Design the finger of a small air gripper, a bell crank that swings from 15° outward to 5° inward on a 3.96 mm shaft, in a slot 10 mm wide. From the pivot, x outward and z to the tip: a centre pin 10 mm inward moves from 2.68 mm above to 0.87 mm below pivot height and carries a 4.96 mm roller, 3.3 mm long, between 0 and 3.4 mm to one side of the finger's middle; the opposite finger, an identical piece turned half round, uses the other side. A 6.5 × 4 mm roller on a 3.18 × 9.5 mm dowel at x = 7.2 is lifted from below by the level end of a yoke, 9 mm wide and reaching from x = 6.2 to 8.2, which only the roller may touch. Jaws screw on with M4 at z = 14 and 23, along x. At 0.6 MPa the centre roller pulls down with 66 N or pushes up with 94 N, the heel roller lifts with 66 N, and the tip grips with 57 N at z = 20. Yearly need: 40,000.

The offset arm and the pocket in the heel would cost much milling from bar, so 42CrMo4 is investment cast. It is then machined, hardened right through to 45 HRC and ground where it runs.

The finger is 9.92 mm wide, which leaves 0.08 mm in the slot. The arm is 2.7 mm thick and starts 0.3 mm off the middle, so the two arms pass 0.6 mm apart. Its open fork is 5 mm wide, 0.04 mm over the roller. The flanks stay straight to 9 mm from the pivot, 1 mm past the roller's innermost place, and end in a full round.

The upper prong is worst loaded when opening: 97 N × 2.6 mm on a section 2.7 × 2.84 mm gives about 70 MPa.

The heel pocket is 4.6 mm wide for the 4 mm roller. The dowel hole is 3.168 mm for only a light press, because its eyes have 0.9 mm of wall.

The model, in build123d:

```python
"""Finger."""

from math import radians, tan
from build123d import *

M4 = (4, 0.7, 3.3)
DRILL_POINT = 140
EDGE = 0.3  # broken edges and the mouths of holes
SMALL_EDGE = 0.2
PIVOT_D = 4
FINGER_T, FINGER_W, FINGER_L = 8, 9.92, 28
FINGER_EDGE = 0.35
JAW_HOLE_FROM_TIP, JAW_HOLE_PITCH = 5, 9
JAW_HOLE_Z = [FINGER_L - JAW_HOLE_FROM_TIP - k * JAW_HOLE_PITCH for k in range(2)]
HUB_R = 4
RELIEF_Z, RELIEF_R = 7.2, 0.8  # 45 degree relief above the hub
ARM_L, ARM_HALF_H, ARM_T, ARM_Y = 12, 5, 2.7, 0.3
ARM_ROOT_R, ARM_END_R, ARM_EDGE_R = 2, 1.5, 0.3
ARM_KNEE_X, ARM_BLEND_R = -7, 0.5
FORK_W, FORK_ROOT_X, FORK_LEAD = 5, -9, 0.4  # the ground flanks run 1 past the roller's innermost place
HEEL_L, HEEL_R = 9.7, 1
HEEL_ARM = 7.2  # pivot to heel roller, which runs on the middle of the yoke's end
HEEL_BLEND_R = 1  # from the hub to the heel's level underside, which stays over 0.6 clear of the yoke when shut
HEEL_POCKET_X, HEEL_POCKET_TOP, HEEL_POCKET_W, HEEL_POCKET_R = 3.5, 3.7, 4.6, 0.8
HEEL_PIN_D = 3.18
HEEL_PIN_HOLE = HEEL_PIN_D - 0.012  # H6, a light press, since the heel's eyes are thin and hard


def point_length(d):
    """How far a drill's point runs ahead of its full diameter."""
    return d / 2 / tan(radians(DRILL_POINT / 2))


def holes(mouths, inward, d, depth, mouth=0.0, pointed=False):
    """Holes from these points along inward, with a 90 degree mouth and a flat or pointed end."""
    entry = [(d / 2, mouth), (d / 2 + mouth, 0)] if mouth else [(d / 2, 0)]
    with BuildSketch(Plane.XZ) as section:
        Polygon((0, 0), *entry[::-1], (d / 2, depth), (0, depth + pointed * point_length(d)), align=None)
    cutter = revolve(section.sketch, Axis.Z, mode=Mode.PRIVATE)
    with Locations(*[Plane(at, z_dir=inward).location for at in mouths]):
        add(cutter, mode=Mode.SUBTRACT)


def heel_pocket(length):
    """The room of the heel roller, open outward and downward."""
    with BuildPart() as pocket:
        with Locations((HEEL_POCKET_X, 0, HEEL_POCKET_TOP)):
            Box(length, HEEL_POCKET_W, 2 * ARM_HALF_H, align=(Align.MIN, Align.CENTER, Align.MAX))
        fillet(pocket.edges() - pocket.edges().group_by(Axis.X)[-1], HEEL_POCKET_R)
    return pocket.part


def finger_form(fork_w):
    """The bell crank without its holes."""
    half, nose_r = FINGER_T / 2, HEEL_L - HEEL_ARM
    with BuildPart() as finger:
        # Bar, hub and heel
        with BuildSketch(Plane.XZ) as outline:
            Polygon((-half, FINGER_L), (-half, RELIEF_Z), (0, RELIEF_Z - half), (0, -nose_r), (HEEL_ARM, -nose_r), (HEEL_L, 0),
                    (HEEL_L, ARM_HALF_H), (half, ARM_HALF_H), (half, FINGER_L), align=None)
            Circle(HUB_R)
            with Locations((HEEL_ARM, 0)):
                Circle(nose_r)
            fillet([v for v in outline.vertices() if abs(v.Y - ARM_HALF_H) < 1e-4], HEEL_R)
            fillet(outline.vertices().sort_by_distance((0, HUB_R, 0))[0], RELIEF_R)
            fillet(outline.vertices().sort_by_distance((HUB_R, -nose_r, 0))[0], HEEL_BLEND_R)
        extrude(amount=FINGER_W / 2, both=True)
        chamfer(finger.edges().filter_by(Axis.Y).group_by(Axis.Z)[-1], FINGER_EDGE)
        chamfer(finger.edges().group_by(Axis.Y)[0] + finger.edges().group_by(Axis.Y)[-1], FINGER_EDGE)
        bar = finger.part
        # Forked inner arm, set to one side so that it passes the other finger's
        with BuildSketch(Plane.XZ.offset(-ARM_Y)) as arm:
            Polygon((-ARM_L, ARM_HALF_H), (-ARM_L, -ARM_HALF_H), (ARM_KNEE_X, -ARM_HALF_H), (0, -HUB_R), (0, RELIEF_Z),
                    (-half, RELIEF_Z), (-half, ARM_HALF_H), align=None)
            fillet(arm.vertices().sort_by_distance((-half, ARM_HALF_H, 0))[0], ARM_ROOT_R)
            fillet(arm.vertices().group_by(Axis.X)[0], ARM_END_R)
            with Locations((FORK_ROOT_X - ARM_L / 2, 0)):
                SlotCenterToCenter(ARM_L, fork_w, mode=Mode.SUBTRACT)
            chamfer(arm.vertices().sort_by_distance((-ARM_L, 0, 0))[:2], FORK_LEAD)
        extrude(amount=-ARM_T)
        for y in (ARM_Y, ARM_Y + ARM_T):
            flank = finger.faces().filter_by(Axis.Y).filter_by_position(Axis.Y, y - 0.01, y + 0.01)
            fillet([e for e in flank.edges() if bar.distance_to(e @ 0.5) < 1e-3], ARM_BLEND_R)
        fillet([e for e in finger.edges().filter_by(Axis.X) if abs(e.center().Z - ARM_HALF_H) < 1e-4 and e.center().X < 0], ARM_EDGE_R)
        add(heel_pocket(HEEL_L), mode=Mode.SUBTRACT)
    return finger.part


with BuildPart() as finger:
    add(finger_form(FORK_W))
    for s in (-1, 1):
        holes([(0, s * FINGER_W / 2, 0)], (0, -s, 0), PIVOT_D, FINGER_W, EDGE)
        holes([(HEEL_ARM, s * FINGER_W / 2, 0)], (0, -s, 0), HEEL_PIN_HOLE, FINGER_W / 2, SMALL_EDGE)
        holes([(s * FINGER_T / 2, 0, z) for z in JAW_HOLE_Z], (-s, 0, 0), M4[0], FINGER_T, SMALL_EDGE)

result = finger.part
```
